- Lower half of a sealed case round a drone's petrol bladder. It must catch any leak and drain it overboard.
- Datum: x forward, z up from the longerons' tops; mm.
- Bladder: 277 × 230 × 117, edges rounded 20, from x −141 to 136. Full, it presses down with 196 N at 3.8 g.
- It rests on two longerons, 18 wide, at y ±57. Between them, 10 is free below their tops.
- Frames at x −156 and 140. Shell inside: half width about 111 at z 0, 119 at z 16, then wider.
- The case's roof laps the rim at z 99.7, outside.
- Fuelling valve, barrel 10 × 30, square to the port side at x −148, z 44.
- Drains leave through grommets for 10.5 holes at x −80, y ±76; the belly's outside is at z −18.3.
- 40 a year.

This shape joins a thin box, two bent drain pipes and a slanted boss. Printed in PA12 it is one piece with no joints to leak, and 40 a year wouldn't pay for a mould. Sintered nylon is porous, so epoxy tank paint seals it.

Walls are 1 mm, with 16 mm corner radii, tighter than the bladder's 20 mm. The bladder has 0.5 mm at the sides and front. Behind it 12.7 mm stays free, and there the drains start, at the floor. They have a bore of 6.4 mm, run forward under the floor outside the longerons, and end 5 mm below the belly so that drips fall clear.

The floor spans 96 mm between the longerons. Four ribs, 7 mm deep and 1.2 mm thick, stiffen it there, and they fit in the free 10 mm. The valve's boss is 13 mm across with a bore of 10.2 mm, which leaves a thin gap for glue.

The model, in build123d:

```python
"""Tank tub. Bonded on the longerons, with ribs between them; a boss seals on the fuelling valve's barrel.
Here z counts from the ground, and the longerons' tops lie at z 260.3."""

import math
from bisect import bisect
from build123d import *

GLUE, BOND = 0.1, 0.2  # bond lines: the usual one, and that in a raw tube's bore or between sintered pieces
CHINE_Z, HULL_WALL = 328, 2.2
CHINE = Pos(0, 0, CHINE_Z)
HULL = [(-315, 110, 85, 86, 0.8), (-250, 125, 86, 86, 0.8), (-165, 140, 97, 86, 0.8), (0, 150, 122, 86, 0.75),
        (120, 150, 133, 86, 0.7), (280, 150, 138, 86, 0.62), (420, 150, 156, 86, 0.56), (570, 144, 166, 86, 0.54),
        (700, 126, 149, 86, 0.54), (800, 102, 114, 82, 0.54), (870, 77, 79, 69, 0.54), (930, 48, 43, 43, 0.54),
        (970, 23, 19, 19, 0.54), (995, 3, 2.5, 2.5, 0.54)]
TAIL_X = HULL[0][0]
BELLY_Z = CHINE_Z - HULL[3][3]
TUMBLEHOME, FLARE, FLAT_BOTTOM, BILGE = 0.74, 0.8, 0.58, 0.85  # shares of the half width, and the bilge's fullness
FRAMES = {"firewall": (TAIL_X, 9, None, None), "rear wing": (-162, 6, 84.5, None), "front wing": (140, 6, 83.5, None),
          "leg": (395, 6, 76, 90), "battery": (598, 4, 18, -34), "nose": (796, 4, 18, -34)}
FRAME_REAR = sum(FRAMES["rear wing"][:2])
LONGERON_Y, LONGERON_W, LONGERON_H = 57, 18, 10
BACKING_T = 6
LONGERON_Z = BELLY_Z + HULL_WALL + BACKING_T + GLUE  # they lie on the legs' backing plates
FLOOR_Z = LONGERON_Z + LONGERON_H
VALVE_X, VALVE_D, VALVE_L, BARB_L = -148, 10, 30, 8  # fuelling valve on the port side, whose barrel reaches into the tank's case
PANEL_Z = -24
CASE_WALL = 1
CASE_R = 16
CASE_HALF = 116.5
CASE_SPLIT = 360
TURRET_X = (FRAME_REAR + GLUE, -46)
CASE_X, CASE_Z = (TURRET_X[0] + CASE_WALL + BOND, 137.5), (FLOOR_Z + GLUE, 383)
RIB_W = 1.2
FLOOR_RIB_X = (-95, -35, 25, 85)
FLOOR_RIB_H = 7
VALVE_BOSS_D = 13
PIPE_X = (-144, -80)
PIPE_Y = 76
PIPE_DROP = 3.5
PIPE_D = 8.4
PIPE_PROUD = 5


def through(rows, x):
    """The row at x on smooth curves through the given rows, which never overshoot them."""
    rates = [[(v - u) / (b[0] - a[0]) for u, v in zip(a, b)] for a, b in zip(rows, rows[1:])]
    ways = [rates[0], *([2 * p * q / (p + q) if p * q > 0 else 0 for p, q in zip(a, b)] for a, b in zip(rates, rates[1:])), rates[-1]]
    k = min(max(bisect([r[0] for r in rows], x) - 1, 0), len(rows) - 2)
    h = rows[k + 1][0] - rows[k][0]
    t = (x - rows[k][0]) / h
    return [(1 + 2 * t) * (1 - t) ** 2 * a + t * (1 - t) ** 2 * h * p + t * t * (3 - 2 * t) * b + t * t * (t - 1) * h * q
            for a, b, p, q in zip(rows[k], rows[k + 1], ways[k], ways[k + 1])]


def row_at(rows, x, wall=0.0, sizes=3):
    """The row at x, less a wall that is measured square to the surface."""
    a, row, b = (through(rows, x + dx) for dx in (-0.5, 0, 0.5))
    return [x, *(row[i] - wall * math.hypot(1, b[i] - a[i]) for i in range(1, sizes + 1)), *row[sizes + 1:]]


def on_curve(points, value, along):
    """The other coordinate of a Bezier curve, where the coordinate along (0 or 1) has that value."""
    n, low, high = len(points) - 1, 0, 1
    for _ in range(40):
        t = (low + high) / 2
        spot = [sum(math.comb(n, k) * t ** k * (1 - t) ** (n - k) * p[i] for k, p in enumerate(points)) for i in (0, 1)]
        low, high = (t, high) if (spot[along] < value) == (points[-1][along] > points[0][along]) else (low, t)
    return spot[1 - along]


def quarter(half, high, full, shoulder=1.0, flat=0.0):
    """Bezier points of a section's quarter, from the crease to the crown or to the edge of a flat."""
    return [(half, 0), (half * (1 - full * (1 - shoulder)), high * full), (half * (flat + full * (shoulder - flat)), high), (half * flat, high)]


def hull_quarter(x, side, wall=0.0):
    _, half, high, deep, full = row_at(HULL, x, wall)
    bilge = BILGE + 0.005 * wall  # keeps the wall from swelling in the corner
    return quarter(half, high, full, TUMBLEHOME) if side > 0 else quarter(half, -deep, bilge, FLARE, FLAT_BOTTOM)


def hull_y(x, z, wall=0.0):
    """The fuselage's half width at a height above the crease."""
    return on_curve(hull_quarter(x, z, wall), z, 1)


def hull_place(x, z, side):
    """A place on the fuselage's side: z outward, x up the side."""
    spot = lambda dx, dz: Vector(x + dx, side * hull_y(x + dx, z + dz), z + dz)
    up, ahead = spot(0, 1) - spot(0, -1), spot(1, 0) - spot(-1, 0)
    return Plane(spot(0, 0), x_dir=up, z_dir=up.cross(ahead) * side).location


def rod(d, start, end, mode=Mode.ADD):
    way = Vector(end) - Vector(start)
    add(Solid.make_cylinder(d / 2, way.length, Plane(start, z_dir=way)), mode=mode)


def bore(d, start, end):
    rod(d, start, end, Mode.SUBTRACT)


def block(x, y, z, mode=Mode.ADD):
    """A box between two values on each axis."""
    add(Solid.make_box(*(abs(b - a) for a, b in (x, y, z)), Plane((min(x), min(y), min(z)))), mode=mode)


def about(middle, size):
    return middle - size / 2, middle + size / 2


def pillow(x, half, z, radius, inset=0.0, mode=Mode.ADD):
    """A box with all its edges rounded, so far inside those sizes, in the piece that is being built."""
    box = Solid.make_box(x[1] - x[0] - 2 * inset, 2 * (half - inset), z[1] - z[0] - 2 * inset, Plane((x[0] + inset, inset - half, z[0] + inset)))
    add(box.fillet(radius - inset, box.edges()), mode=mode)


def case_body(inset=0.0, mode=Mode.ADD):
    pillow(CASE_X, CASE_HALF, CASE_Z, CASE_R, inset, mode)


def drain_pipes(d, mode=Mode.ADD):
    """From the lowest place behind the bladder, ahead under the floor and down through the belly."""
    z = CASE_Z[0] - PIPE_DROP
    for y in (PIPE_Y, -PIPE_Y):
        rear, front = ((x, y, z) for x in PIPE_X)
        rod(d, (PIPE_X[0], y, z + CASE_R), rear, mode)
        rod(d, rear, front, mode)
        rod(d, front, (PIPE_X[1], y, BELLY_Z - PIPE_PROUD), mode)
        for corner in (rear, front):
            add(Solid.make_sphere(d / 2 + 0.1, Plane(corner, z_dir=PORT)), mode=mode)


def valve_place():
    return CHINE * hull_place(VALVE_X, PANEL_Z, 1)


PORT = (0, 1, 0)

on_valve = lambda depth: (valve_place() * Pos(0, 0, -depth)).position
with BuildPart() as tub:
    case_body()
    split(bisect_by=Plane.XY.offset(CASE_SPLIT), keep=Keep.BOTTOM)
    for x in FLOOR_RIB_X:
        block(about(x, RIB_W), about(0, 2 * LONGERON_Y - LONGERON_W - 1), (CASE_Z[0] - FLOOR_RIB_H, CASE_Z[0]))
    drain_pipes(PIPE_D)
    rod(VALVE_BOSS_D, on_valve(2 * HULL_WALL), on_valve(VALVE_L + 2))
    case_body(CASE_WALL, Mode.SUBTRACT)
    drain_pipes(PIPE_D - 2 * CASE_WALL, Mode.SUBTRACT)
    bore(VALVE_D + BOND, on_valve(0), on_valve(VALVE_L + BARB_L))

result = tub.part
```
